Please design the upright shaft that joins a pod's hold-down finger, above a port plate, to the lever that swings it from below. It turns 90° and back for each pod.

Heights from the plate's top face:
- Finger: 10.5 to 18.5
- Acetal bearing: -10.4 to 10.5, its bore about 6.04 mm once fitted
- Lever: -15.5 to -10.5

Finger and lever have 6.00 mm bores. Each has an M3 set screw at mid-height, and both screws come from the side away from the pod.

An operator may pull up a held pod with 80 N. Assume that one finger takes it all, 21 mm from the shaft's axis. The finger must not slide up the shaft when that happens. The surroundings are ISO class 2 air, wiped with dilute isopropanol. The yearly need is 40.

A pull on the pod does two things to this shaft: it bends it, and it tries to draw the finger off its end.

Bending is 80 N x 21 mm = 1,680 N·mm. Even if all of it reached the upper notch, where the section modulus is about 18.9 mm³, the stress would be 89 MPa. Stainless 303 yields above 200, resists the wiping and cuts well.

Against sliding, each set screw sits in a notch 3.4 mm wide and 0.5 mm deep. On a plain shaft only the screw's friction would hold the finger; here the notch's end stops it after 0.2 mm. Both notches are on the same side, so finger and lever keep their angle to each other.

The shaft is cut from bar and ground centreless to 5.98 mm. That slides into the 6.00 mm bores and runs in the bearing. The notches are then milled in V-blocks. It is 34 mm long, flush with finger and lever, and its ends have 0.3 mm chamfers.

The part in FreeCAD (millimetres):

```python
"""Hold-down shaft."""

import FreeCAD as App
import Part
from FreeCAD import Vector

HOLD_LEDGE = 10
STROKE = 260
PORT_PLANE = 162
PORT_TOP = PORT_PLANE + STROKE
PORT_T = 10
PORT_Z = PORT_TOP - PORT_T
HOLD_FINGER_T = 8
HOLD_UNDER = HOLD_LEDGE + 0.5
HOLD_NOTCH = 3.4
LEVER_T = 5
LEVER_GAP = 0.5
LEVER_Z = PORT_Z - LEVER_GAP - LEVER_T / 2
SHAFT_D = 6
SHAFT_FLAT = 2.5


def block(x0, x1, y0, y1, z0, z1):
    """A box, by its faces."""
    return Part.makeBox(x1 - x0, y1 - y0, z1 - z0, Vector(x0, y0, z0))


def barrel(d, z0, z1):
    """A diameter, between two heights."""
    return Part.makeCylinder(d / 2, z1 - z0, Vector(0, 0, z0))


def rims(part):
    """The outer edges of a turned piece's two ends."""
    return [edge for edge in part.Edges if isinstance(edge.Curve, Part.Circle)]


bottom, top = LEVER_Z - LEVER_T / 2 - PORT_TOP, HOLD_UNDER + HOLD_FINGER_T
shaft = barrel(SHAFT_D - 0.02, bottom, top)
shaft = shaft.makeChamfer(0.3, rims(shaft))
for z in (bottom + LEVER_T / 2, top - HOLD_FINGER_T / 2):  # the set screws sit in notches, so that a pull on the pod can't strip the latch off
    shaft = shaft.cut(block(-SHAFT_D, -SHAFT_FLAT, -SHAFT_D, SHAFT_D, z - HOLD_NOTCH / 2, z + HOLD_NOTCH / 2))

result = shaft
Part.show(result)
```
